- Passes two oil lines at 350 bar from a grapple's head to a spindle that can turn without end inside this part.
- Datum: the head's floor, on the spindle's axis.
- Spindle: 79.94 mm across, with a 16 mm cross hole at 36 mm and another at 72 mm above the floor. Its shoulder lies 10.5 mm below the floor; a thrust washer, 104 mm across, runs at 114 mm.
- Floor: 25 mm plate with a 120 mm hole and four M10 threads on a circle of 162 mm, at 45° to the sides where the hoses leave.
- Hoses: M27 x 2 studs to ISO 9974, 16 mm long, one line leaving to each side.
- Seals for an 80 mm shaft need grooves 91 mm across and 5 mm wide; guide bands need 83 mm and 10 mm.
- Up to 100 L/min, 22 rpm. 300 a year.

Each line needs a ring-shaped groove that meets the spindle's cross hole at every angle. The two grooves are 94 mm across and 16 mm wide, at 36 and 72 mm. Three seals, at 18, 54 and 90 mm, close them off from each other and from outside. Guide bands at the two ends carry the spindle. Behind the seals the bore is 80.15 mm, so the gap is only 0.1 mm a side and the seals cannot be pressed into it.

The body is 140 mm across, with flats 66 mm from the axis for the hose ports. At a flat the wall round a groove is 19 mm. Taken as a thick tube it sees 35 × (66² + 47²) / (66² - 47²) = 107 MPa, which S355 bears.

Almost everything is round, so it is turned from hollow bar, with flats and ports milled and the bore ground. A pilot of 119.9 mm centres it in the floor, and a 13 mm flange takes the four screws.

The part in CadQuery (millimetres):

```python
"""Swivel housing."""

import math
import cadquery as cq


def tan(angle):
    return math.tan(math.radians(angle))


SIDES = (1, -1)
LEAD_IN = 1
SPINDLE_D = 80
SWIVEL_D, SWIVEL_H, SWIVEL_FLAT, SWIVEL_PILOT_D, SWIVEL_PILOT_H = 140, 114, 66, 120, 10
SWIVEL_FLANGE_D, SWIVEL_FLANGE_T, SWIVEL_SCREWS = 184, 13, (162 / 2, 45, 360, 4)
OIL_GROOVES, OIL_GROOVE_D, OIL_GROOVE_W = (36, 72), 94, 16
SWIVEL_SEALS, SWIVEL_SEAL_D, SWIVEL_SEAL_W = (18, 54, 90), 91, 5
SWIVEL_BORE, SWIVEL_BANDS = 80.15, (2, 103)
BAND_W = 10
BAND_T = 1.5
INNER = (27, 2, 16)
POINT = tan(31) / 2


def turned(outside, inside):
    """A turned piece from (diameter, z) lists, both rising."""
    points = [(d / 2, z) for d, z in outside + inside[::-1]]
    return cq.Workplane("XZ").polyline(points).close().revolve(360, (0, 0, 0), (0, 1, 0))


def chamfered(d, z0, z1, c0=LEAD_IN, c1=LEAD_IN):
    """A diameter from z0 to z1 with its chamfers; negative ones widen a bore."""
    return [(d - 2 * c0, z0), (d, z0 + abs(c0))][not c0:] + [(d, z1 - abs(c1)), (d - 2 * c1, z1)][: 1 + bool(c1)]


def groove(d0, d1, at, width):
    return turned([(d1, at - width / 2), (d1, at + width / 2)], [(d0, at - width / 2), (d0, at + width / 2)])


def short_port(side, z):
    """A hose port with the least run-out under its thread."""
    size, pitch, length = INNER
    d, depth, tap_depth = size - pitch, length + 6, length + 3
    shape = [(0, 0), (0, size / 2), (tap_depth, size / 2), (tap_depth, d / 2), (depth, d / 2), (depth + d * POINT, 0)]
    return (
        cq.Workplane("XY", origin=(0, 0, z))
        .polyline([(side * (x - SWIVEL_FLAT), r) for x, r in shape])
        .close()
        .revolve(360, (0, 0, 0), (1, 0, 0))
    )


SWIVEL_PROFILE = (
    chamfered(SWIVEL_PILOT_D - 0.1, -SWIVEL_PILOT_H, 0, LEAD_IN, 0)
    + chamfered(SWIVEL_FLANGE_D, 0, SWIVEL_FLANGE_T)
    + chamfered(SWIVEL_D, SWIVEL_FLANGE_T, SWIVEL_H, 0),
    chamfered(SWIVEL_BORE, -SWIVEL_PILOT_H, SWIVEL_H, -2, -2),
)
SWIVEL_GROOVES = (
    [(OIL_GROOVE_D, z, OIL_GROOVE_W) for z in OIL_GROOVES]
    + [(SWIVEL_SEAL_D, z, SWIVEL_SEAL_W) for z in SWIVEL_SEALS]
    + [(SPINDLE_D + 2 * BAND_T, z, BAND_W) for z in SWIVEL_BANDS]
)
SWIVEL_PORTS = list(zip(SIDES, OIL_GROOVES))  # the lower one on the -X side, the upper one on the +X side

housing = turned(*SWIVEL_PROFILE)
for d, z, width in SWIVEL_GROOVES:
    housing = housing.cut(groove(SPINDLE_D - 1, d, z, width))

flats = (
    cq.Workplane("XY", origin=(0, 0, SWIVEL_FLANGE_T))
    .pushPoints([(s * (SWIVEL_FLAT + SWIVEL_D / 2), 0) for s in SIDES])
    .rect(SWIVEL_D, SWIVEL_D)
    .extrude(SWIVEL_H)
)
screws = (
    cq.Workplane("XY", origin=(0, 0, SWIVEL_FLANGE_T))
    .polarArray(*SWIVEL_SCREWS)
    .circle(11 / 2)
    .extrude(-(SWIVEL_FLANGE_T + 1))
)
housing = housing.cut(flats).cut(screws)
for side, z in SWIVEL_PORTS:
    housing = housing.cut(short_port(side, z))

result = housing
```
